Needed, 150 times a year: a guard that closes the tail of a low conveyor from below and from behind, so that fingers lifting the machine by its end wall can't meet the cleats. Measure x from the tail roller's normal axis toward the end, and heights from the floor. Two frame plates, 520 mm apart inside and 13.5 mm thick, have their undersides at 46.2, with M4 threads at x −42 and 34, 8.5 mm outside their inner faces, and lock screws at x 50 that must stay reachable. Cleat tips arrive at height 23, moving toward +x, and then swing at radius 42 about the axis, which is 65 high and shifts from −20 to +15. The end wall's folded edge begins at x 66, height 44. Side covers end at x −56. A finger sliding along the floor must meet a gap of no more than 8 mm on its way to the cleats, and cleats must not catch on the entry.

This is a tray that only has to stand up to knocks, so it is light: 1.5 mm 5052-H32, which folds at a radius of one thickness. It is laser-cut and bent from one blank.

The floor lies 12 mm above the ground. Its upper face at 13.5 leaves the cleats 9.5 mm. At the front it folds down by 20° to a lip 8 mm above the ground, so a drooping cleat meets a ramp instead of an edge.

The rear screen stands at x 65, just in front of the end wall's edge, and rises to the plates' undersides. With the roller fully out, the screen's upper edge is √(48.5² + 18.8²) = 52 mm from its axis, so the cleats pass it by 10 mm.

The cheeks line up with the plates' inner faces. Their top edges fold outward into 15 mm flanges under the plates, with two 4.5 mm holes each. The flanges stop at x 42, which leaves the lock screws free.

The model, in FreeCAD:

```python
"""Tail pan. Closes the tail from below, and stands between the cleats and the fingers that lift the end wall. The cleats come in over a ramp.

Here the tail roller's normal axis is at x = 900, so take 900 off for the brief's x. z counts from the ground, and y from the middle of the machine.
"""

import math

import FreeCAD as App
import Part
from FreeCAD import Vector

CLEAR = {3: 3.4, 4: 4.5, 5: 5.5, 6: 6.6, 8: 9}
SHEET = 1.5  # the pan's thickness; every inside bend radius is one thickness
BELT_Z = 92
PLATE_IN = 260
RAIL_H = 48
RAIL_T = 2
MEMBER_DROP = RAIL_H / 2
TONGUE_PLAY = 0.2
TONGUE_H = RAIL_H - 2 * (RAIL_T + TONGUE_PLAY)
PLATE_LOW = -TONGUE_H / 2 - MEMBER_DROP
FLOOR_GAP = 8  # under the side covers and the pan's lip: too low for a finger
PAN_X, PAN_Z, PAN_FLANGE, PAN_FLANGE_END = (846, 965), 12, 15, 942
PAN_RAMP_X, PAN_RAMP = 858, 20  # where its floor folds down to the lip, and by how many degrees
PAN_SCREW_X = (858, 934)
PAN_SCREW_Y = 268.5
CLAMP_R = 2


def setback(angle, t=SHEET, r=SHEET):
    """From the outside corner of a fold to where its radius starts."""
    return (r + t) * math.tan(math.radians(angle / 2))


def fold(corner, along, inward, angle, t=SHEET, r=SHEET):
    """The bend that carries on from a flange's edge. The corner is on the outside face, and inward points to the bend's axis."""
    through = inward * t
    section = Part.Face(Part.makePolygon([corner, corner + along, corner + along + through, corner + through, corner]))
    return section.revolve(corner + inward * (r + t), along, angle)


back, (front, rear), top = setback(90), PAN_X, BELT_Z + PLATE_LOW
outside, start, end, crest = PLATE_IN + SHEET, PAN_RAMP_X + back, rear - 2 * back, setback(PAN_RAMP)
half = outside - 2 * back
ramp_l = (PAN_Z - FLOOR_GAP) / math.sin(math.radians(PAN_RAMP)) + crest / 2
up, down = Vector(0, 0, 1), Vector(0, 0, -1)

# One side: the floor's edge, the cheek and the flange with its screw holes
floor_edge = Part.makeBox(rear - back - start, back, SHEET, Vector(start, half, PAN_Z))
floor_fold = fold(Vector(start, outside - back, PAN_Z), Vector(end - start, 0, 0), up, 90)
cheek = Part.makeBox(end - front, SHEET, top - PAN_Z - 2 * back, Vector(front, PLATE_IN, PAN_Z + back))
seat_fold = fold(Vector(front, PLATE_IN + back, top), Vector(PAN_FLANGE_END - front, 0, 0), down, 90)

seat = Part.makeBox(PAN_FLANGE_END - front, PAN_FLANGE - back, SHEET, Vector(front, PLATE_IN + back, top - SHEET))
corners = [
    e for e in seat.Edges
    if abs(e.CenterOfMass.y - PLATE_IN - PAN_FLANGE) < 0.01 and abs(e.Length - SHEET) < 0.01
]
seat = seat.makeFillet(CLAMP_R, corners)
for x in PAN_SCREW_X:
    seat = seat.cut(Part.makeCylinder(CLEAR[4] / 2, SHEET, Vector(x, PAN_SCREW_Y, top - SHEET)))

side = [floor_edge, floor_fold, cheek, seat_fold, seat]
other_side = [s.mirror(Vector(0, 0, 0), Vector(0, 1, 0)) for s in side]

# Across the pan: the floor, the screen at the rear and the ramp at the front
across = Vector(0, -2 * half, 0)
sole = Part.makeBox(rear - back - PAN_RAMP_X - crest, 2 * half, SHEET, Vector(PAN_RAMP_X + crest, -half, PAN_Z))
screen_fold = fold(Vector(rear - back, half, PAN_Z), across, up, 90)
screen = Part.makeBox(SHEET, 2 * half, top - PAN_Z - back, Vector(rear - SHEET, -half, PAN_Z + back))
ramp_fold = fold(Vector(PAN_RAMP_X + crest, half, PAN_Z + SHEET), across, down, PAN_RAMP)
ramp = Part.makeBox(ramp_l - crest, 2 * half, SHEET, Vector(PAN_RAMP_X - ramp_l, -half, PAN_Z))
ramp = ramp.rotated(Vector(PAN_RAMP_X, 0, PAN_Z + SHEET), Vector(0, -1, 0), PAN_RAMP)

pan = sole.multiFuse([screen_fold, screen, ramp_fold, ramp] + side + other_side).removeSplitter()

result = pan
Part.show(result)
```
